The battery of a toy quadcopter lies in a bay under its main board. This part is the roof of that bay. Datum: body centre, on the screw bosses that the part rests on; y forward, z up, mm.

- Bosses: 1.4 screws at (±19, ±11).
- Battery: 25 × 46 × 8, centred, z −8.7 to −0.7; 16.2 g. It enters from below and must stay put under 50 g in any direction, which is 8 N; in a crash it pushes forward.
- Main board: underside at z 4.4, with 1.4 screws at (±16, ±18).
- Door below: 3.4 pins lie in open-topped cradles at y 27.5, z −11.5, x ±8 to ±11.2. They must not lift out. Its two ribs, at x ±10.6 with tops at z −8.7, need a stop near the rear.
- Two battery leads, 1.3 thick, pass down at (−5.4, −27.6) and (−8, −27.6) and need strain relief.
- 100,000 a year.

One ABS moulding can do five small jobs here, all drawn in one direction from a 1.2 mm plate.

The battery is boxed in with 0.4 mm of play. Side and rear ribs are 3.4 mm deep, but the front wall hangs down 7.9 mm, so that it meets nearly the whole end of a soft pouch. With 8 N about 4.3 mm below its root, the 27 × 1.2 mm wall sees some 5 MPa.

At the rear, two posts reach down to z −8.7 and stop the door's ribs. In front, two blocks end 0.3 mm above the hinge pins, so screwing down the tray also locks the door.

Four posts on top carry the board. The leads are pushed sideways into slots 1.2 mm wide, only 0.1 mm tighter than the wire. The spread of wire and moulding can use that up, so the slots place the leads but alone wouldn't surely keep a pull off the solder. A 2.5 mm cable tie is therefore drawn tight round both leads and a 2.4 mm post in front of them, with its head to one side. Just above the plate, the tie can't pass down through the slots, and the post keeps a rearward pull from drawing tie and leads out of the slots' open ends. Two large windows leave out plastic that would carry nothing.

The part in CadQuery (millimetres):

```python
"""Battery tray. Heights count from the main board's underside, 4.4 mm above the brief's datum."""

import math
import cadquery as cq

DRAFT = 1.0
BELLY = -18.5
LEDGE = -4.4  # the tray lies on its bosses here
SMALL_PILOT, SMALL_CLEAR, SMALL_BOSS = 1.1, 1.7, 3.1
CELL, CELL_GAP, DOOR_THICK, DOOR_RIB, TRAY_THICK = (25, 46, 8), 0.4, 1.0, (1.2, 4.4), 1.2
DOOR_TOP, TRAY_TOP = BELLY + DOOR_THICK, LEDGE + TRAY_THICK
CELL_Z = DOOR_TOP + DOOR_RIB[1]
DOOR_GAP = 0.3
HINGE_Y, HINGE_R, PIN_D, KNUCKLE_WIDE, PIN_LONG = 27.5, 2.6, 3.4, 16, 3.2
HINGE_Z, PIN_X = BELLY + HINGE_R, (KNUCKLE_WIDE + PIN_LONG) / 2 + DOOR_GAP
TRAY_SCREW_AT, TRAY_RIB, TRAY_ENDS = (19, 11), (1.2, 3.4), (-29.2, 29.3)
SUPPLY_LEAD, SUPPLY_SLOTS_AT = 1.3, [(-5.4, -27.6), (-8, -27.6)]  # 22 AWG; the slots place the plus and minus leads, and a cable tie above them takes a pull
TIE_POST_AT, TIE_POST = (-6.7, -26), (2.4, 4.2)  # width and height; the tie goes round it and both leads
BOARD_Z = 0
BOARD_SCREW_AT = (16, 18)


def both(x, y):
    return [(x, y), (x, -y)]


def four(x, y):
    """One place in each quarter."""
    return [(x, y), (-x, y), (-x, -y), (x, -y)]


def post(d, z0, z1, draft=DRAFT):
    """A boss, d across at z0, that narrows upward to z1."""
    r0, r1 = d / 2, d / 2 - (z1 - z0) * math.tan(math.radians(draft))
    return cq.Workplane(obj=cq.Solid.makeCone(r0, r1, z1 - z0, cq.Vector(0, 0, z0)))


def pad(x, y, z0, z1, draft=DRAFT):
    """A rib, x by y at z0, that narrows downward to z1."""
    down = cq.Plane(origin=(0, 0, z0), xDir=(1, 0, 0), normal=(0, 0, -1))
    return cq.Workplane(down).rect(x, y).extrude(z0 - z1, taper=draft)


def put(shape, places):
    """Copies of a feature at each of the places."""
    return cq.Workplane("XY").pushPoints(places).eachpoint(shape.val())


def make_tray():
    """Roof of the battery bay: it boxes the cell in, stops the door, shuts the hinge's cradles, holds the battery leads and carries the board."""
    (thick, deep), (rear, front) = TRAY_RIB, TRAY_ENDS
    side, end = CELL[0] / 2 + CELL_GAP + thick / 2, CELL[1] / 2 + CELL_GAP + thick / 2
    window = (
        cq.Workplane("XY", origin=(0, 0, LEDGE))
        .rect(CELL[0] - 3, CELL[1] / 2 - 2.5)
        .extrude(TRAY_THICK)
        .edges("|Z")
        .fillet(2)
    )
    tray = (
        cq.Workplane("XY", origin=(0, 0, LEDGE))
        .moveTo(0, (front + rear) / 2)
        .rect(2 * side + thick + 0.4, front - rear)
        .extrude(TRAY_THICK)
        .edges("|Z")
        .fillet(2)
        .pushPoints(both(0, BOARD_SCREW_AT[1]))
        .slot2D(2 * BOARD_SCREW_AT[0] + 4.4, 4.4)
        .extrude(TRAY_THICK)
        .pushPoints(both(0, TRAY_SCREW_AT[1]))
        .slot2D(2 * TRAY_SCREW_AT[0] + 4.4, 4.4)
        .extrude(TRAY_THICK)
        .cut(put(window, both(0, CELL[1] / 4 + 0.25)))
        .pushPoints([(x, y - 2) for x, y in SUPPLY_SLOTS_AT])
        .slot2D(4 + SUPPLY_LEAD - 0.1, SUPPLY_LEAD - 0.1, 90)
        .cutBlind(TRAY_THICK)
        .pushPoints(four(*TRAY_SCREW_AT))
        .circle(SMALL_CLEAR / 2)
        .cutBlind(TRAY_THICK)
    )
    tray = (
        tray.union(put(post(SMALL_BOSS + 0.2, TRAY_TOP, BOARD_Z), four(*BOARD_SCREW_AT)))
        .pushPoints(four(*BOARD_SCREW_AT))
        .circle(SMALL_PILOT / 2)
        .cutBlind(BOARD_Z - LEDGE)
    )
    tray = tray.union(put(post(TIE_POST[0], TRAY_TOP, TRAY_TOP + TIE_POST[1]), [TIE_POST_AT]))  # keeps the tied leads in their slots
    tray = tray.union(put(pad(thick, 2 * end + thick, LEDGE, LEDGE - deep, 0.6), [(-side, 0), (side, 0)]))
    tray = tray.union(put(pad(2 * side, thick, LEDGE, LEDGE - deep, 0.6), [(0, -end)]))
    tray = tray.union(put(pad(2 * side, thick, LEDGE, CELL_Z + 0.8, 0.6), [(0, end)]))  # takes the cell's whole end in a crash
    tray = tray.union(put(pad(4.6, thick, LEDGE, CELL_Z, 0.6), [(x * (side - 1.7), -end) for x in (1, -1)]))  # the door's ribs stop on these
    tray = tray.union(
        put(pad(thick, 4, LEDGE, CELL_Z + 0.8, 0.6), [(x, y - math.copysign(2 - thick / 2, y)) for x, y in four(side, end)])
    )
    tray = tray.union(put(pad(2, 2.6, LEDGE, HINGE_Z + PIN_D / 2 + DOOR_GAP, 0.6), [(x, HINGE_Y) for x in (PIN_X, -PIN_X)]))
    return tray


result = make_tray()
```
